- Job: carry 32 A all night from a wire to a 6 mm plug pin in a car charging socket, through years of daily plugging. Three to a socket.
- Datum: the contact's mouth; depths run backward, mm.
- Housing: bore 8.6 down to depth 26, then 10.8. The contact is held between that shoulder and a stop at depth 30.
- Behind the stop: bore 5.8, ending at depth 44.5 or deeper. The tail stays inside it.
- Seal: O-ring 8.5 × 1.5 in the 10.8 bore, against damp from the socket.
- Spring band, separate: 4 wide, 0.25 thick, 7.7 inside, near the mouth. It adds about 9 N at each of four points round the pin.
- Wire: 6 mm² stranded copper, crimped.
- Load: at most 33 N along the axis, a third of the plug's 100 N.
- 60,000 a year.

Everything here is round and concentric, so it is turned from phosphor bronze bar, then slit and silver-plated. Bronze springs where copper would set.

Two crossed slits, 0.8 mm wide and 20 mm deep, make four fingers. The bore is 5.9 mm in a band 5 mm long at the tips and 6.3 mm behind it, so the pin is gripped only where the spring band presses. A lead-in opens the mouth to 6.7 mm. The spring's groove is 4.2 mm wide and starts 1 mm back.

The fingers keep about 16 mm² of metal. Over 20 mm that is 0.15 milliohm, or 0.15 W at 32 A.

The 10.5 mm collar is 4 mm long and fills the space between shoulder and stop. Its groove, 8.5 mm across, presses the O-ring by 23%. The tail is 5.2 mm thick and bored 3.5 mm for 9 mm of wire. The whole contact is 43 mm long.

CAD program (CadQuery, mm):

```python
"""Power contact."""

import cadquery as cq


class Contact:
    bore = 5.9
    relief = 6.3
    sleeve = 8
    collar = 10.5
    barrel = 5.2
    tail = 13
    wire = 3.5
    crimp = 9
    slit = 0.8
    seat = 7.7


SLEEVE_L, FINGER_L, COLLAR_L, BAND_L, RUN_OUT, LEAD_IN = 26, 20, 4, 5, 1, 0.4
CLIP_W = 4
CLIP_DOWN = 1
CLIP_PLAY = 0.2
RING_GROOVE = (2, 1)

c = Contact

sleeve = (
    cq.Workplane("XY")
    .circle(c.sleeve / 2).extrude(-SLEEVE_L)
    .faces("<Z").workplane().circle(c.collar / 2).extrude(COLLAR_L)
    .faces("<Z").workplane().circle(c.barrel / 2).extrude(c.tail)
)

# grooves for the clip and the O-ring
clip_groove = (
    cq.Workplane("XZ")
    .center(c.sleeve / 2, -CLIP_DOWN - (CLIP_W + CLIP_PLAY) / 2)
    .rect(c.sleeve - c.seat, CLIP_W + CLIP_PLAY)
    .revolve(360, (-c.sleeve / 2, 0), (-c.sleeve / 2, 1))
)
ring_groove = (
    cq.Workplane("XZ")
    .center(c.collar / 2, -SLEEVE_L - COLLAR_L / 2)
    .rect(2 * RING_GROOVE[1], RING_GROOVE[0])
    .revolve(360, (-c.collar / 2, 0), (-c.collar / 2, 1))
)
sleeve = sleeve.cut(clip_groove).cut(ring_groove)

sleeve = sleeve.cut(cq.Workplane("XY").circle(c.bore / 2).extrude(-FINGER_L - RUN_OUT))

# the pin touches only a band at the fingers' tips
relief = (
    cq.Workplane("XZ")
    .polyline([
        (0, -BAND_L),
        (0, -FINGER_L),
        (c.relief / 2, -FINGER_L),
        (c.relief / 2, -BAND_L - RUN_OUT),
        (c.bore / 2, -BAND_L),
    ])
    .close()
    .revolve(360, (0, 0), (0, 1))
)
sleeve = sleeve.cut(relief)

sleeve = sleeve.faces(">Z").edges(cq.selectors.RadiusNthSelector(0)).chamfer(LEAD_IN)
sleeve = sleeve.faces("<Z").workplane(origin=(0, 0, 0)).hole(c.wire, c.crimp)

slit = cq.Workplane("XY").rect(c.collar, c.slit).extrude(-FINGER_L)
sleeve = sleeve.cut(slit).cut(slit.rotate((0, 0, 0), (0, 0, 1), 90))

result = sleeve
```
